We need one of the long members of a robot track's bed, 200 a year. It carries a guide rail on a welded strip, and runs 2,200 mm from the bed's joint to its end plate.

Measured from the joint, foot bars pass under it at 185, 995 and 1,805 mm. Their tops lie 100 mm below the strip's underside. Cross members 80 mm high meet its inner side at 490, 1,060, 1,630 and 2,130 mm. A 20 mm plate, which is bolted to the bed's other half, is welded to the same side, flush with the joint. Outward from that side there are 145 mm before the levelling nuts. The rail's centre is 42 mm out from the same side.

The worst load is 4 kN down on the rail, midway between two feet, and the member may sag 0.1 mm there. Everything on it is welded, then stress-relieved at 600 °C. The end plate's fixing needs an open end to sit in. Indoors, with some coolant mist.

Foot bars and strip leave exactly 100 mm of height, and the sag limit sets the rest. I take square tube, 100 × 100 × 6 in S235. It welds readily, gives flat sides to the cross members, and puts the rail only 8 mm off its middle, so it hardly twists.

Its second moment is about (100⁴ − 88⁴)/12 = 3.3 million mm⁴, less 5% for the rounded corners: 3.2 million. Over 810 mm between feet, 4 kN bends it by 4,000 × 810³/(48 × 210,000 × 3.2 million) = 0.07 mm. A 3 mm wall would give 0.12 mm, and would have to count on the strip's help.

The tube is sawn square to 2,200 mm and has no holes of its own: the rail's threads are in the strip, and the end plate's fixing goes into the open mouth. Paint follows once the bed has been welded and milled.

The part in CadQuery (millimetres):

```python
"""Far right beam. It lies along y, measured from the bed's far-off other end: the joint is at y = 2360, the end plate at y = 4560. Its underside is z = 0, its inner side x = -50."""

import cadquery as cq

BED_LENGTH = 4560
BED_JOINT = 2360  # the bed is two weldments, each short enough to be milled whole
FAR = (BED_JOINT, BED_LENGTH)
BEAM = 100
BEAM_WALL = 6
BEAM_R = 10


def bar(span, width, r):
    """A square bar along y with rounded long edges."""
    return (
        cq.Workplane("ZX", origin=(0, span[0], BEAM / 2))
        .rect(width, width)
        .extrude(span[1] - span[0])
        .edges("|Y")
        .fillet(r)
    )


def beam(span):
    return bar(span, BEAM, BEAM_R).cut(bar(span, BEAM - 2 * BEAM_WALL, BEAM_R - BEAM_WALL))


result = beam(FAR)
```
